Behind a drone's engine, hot cooling air and a silencer are boxed in to protect the plastic canopy, and this piece closes one side of that box between a floor and a lid 70 mm apart. Seen from above, with distances from the centreline and behind the cylinder shroud's rear edge, it starts at the shroud's corner (132, 0) and leads to an outlet 56 mm off centre at 126 mm. Inside, an exhaust pipe turns with its outer face on a 45 mm radius about (53, 33); outside, the canopy's inner face stands at 139 mm as far as 22 mm back, then tapers to 79 mm at 110 mm. The engine shakes it, and 300 are needed a year.

The wall has to pass between a hot pipe and a plastic shell. A straight line from shroud to outlet would come closer to the pipe's bend, so the strip first runs 13 mm straight back and then turns in by 34° towards the outlet. That leaves about 8 mm of air to the pipe, with the canopy still clear outside.

One bend in 1 mm sheet does it, so the piece is laser-cut as a 70 mm wide strip and folded once, with a 1 mm inside radius. 5052 takes that bend and welds well. The strip is welded to the floor, which stiffens it against the engine's shaking, while the lid stays removable.

The surface is left bare. Bright aluminium takes up and gives off little radiant heat, and a dark anodised wall would pass more of it on to the canopy.

The model, in build123d:

```python
"""Shield wall. The shroud's rear edge lies at y = 134, the centreline at x = 0, and z = 0 is midway between floor and lid."""

import math
from build123d import *

FAN_X = 92
FAN_W = 80
SHROUD_X = (FAN_X - FAN_W / 2, FAN_X + FAN_W / 2)
SHROUD_Y = (-8, 134)
SHIELD_Z = (627, 697)
SHIELD_T = 1
SHIELD_KNEE = 147
SHIELD_MOUTH = (56, 260)
Z = Vector(0, 0, 1)


def outline(points, r=0):
    """A face through corners (x, y) or (x, y, radius); r is the radius of the others."""
    corners, edges, ends = [Vector(*p[:2]) for p in points], [], []
    for k, p in enumerate(points):
        radius, at = p[2] if len(p) > 2 else r, corners[k]
        a, b = (corners[k - 1] - at).normalized(), (corners[(k + 1) % len(points)] - at).normalized()
        half = math.acos(max(-1, min(1, a.dot(b)))) / 2
        ends.append((at + a * radius / math.tan(half), at + b * radius / math.tan(half)))
        if radius:
            edges.append(Edge.make_three_point_arc(ends[k][0], at + (a + b).normalized() * (radius / math.sin(half) - radius), ends[k][1]))
    edges += [Edge.make_line(p[1], q[0]) for p, q in zip(ends, ends[1:] + ends[:1]) if (p[1] - q[0]).length > 1e-6]
    face = Face(Wire(edges))
    return face if face.normal_at().Z > 0 else -face


def bent(path, t, r):
    """The section of a strip of thickness t that lies to the left of the corners in path; r is the inside radius of each bend."""
    corners = [Vector(*p) for p in path]
    ways = [(b - a).normalized() for a, b in zip(corners, corners[1:])]
    lefts = [Z.cross(w) for w in ways]
    near, far = [tuple(path[0])], [tuple(corners[0] + lefts[0] * t)[:2]]
    for k in range(1, len(path) - 1):
        inside = ways[k - 1].cross(ways[k]).Z > 0
        mitre = corners[k] + (lefts[k - 1] + lefts[k]) * (t / (1 + lefts[k - 1].dot(lefts[k])))
        near.append((*path[k], r + t * inside))
        far.append((mitre.X, mitre.Y, r + t * (not inside)))
    return outline([*near, tuple(path[-1]), tuple(corners[-1] + lefts[-1] * t)[:2], *reversed(far)])


SHIELD_H = SHIELD_Z[1] - SHIELD_Z[0]
WALL_PATH = [(SHROUD_X[1], SHROUD_Y[1]), (SHROUD_X[1], SHIELD_KNEE), SHIELD_MOUTH]
path = WALL_PATH

with BuildPart() as strip:
    extrude(bent(path, SHIELD_T, SHIELD_T), amount=SHIELD_H / 2, both=True)

result = strip.part
```
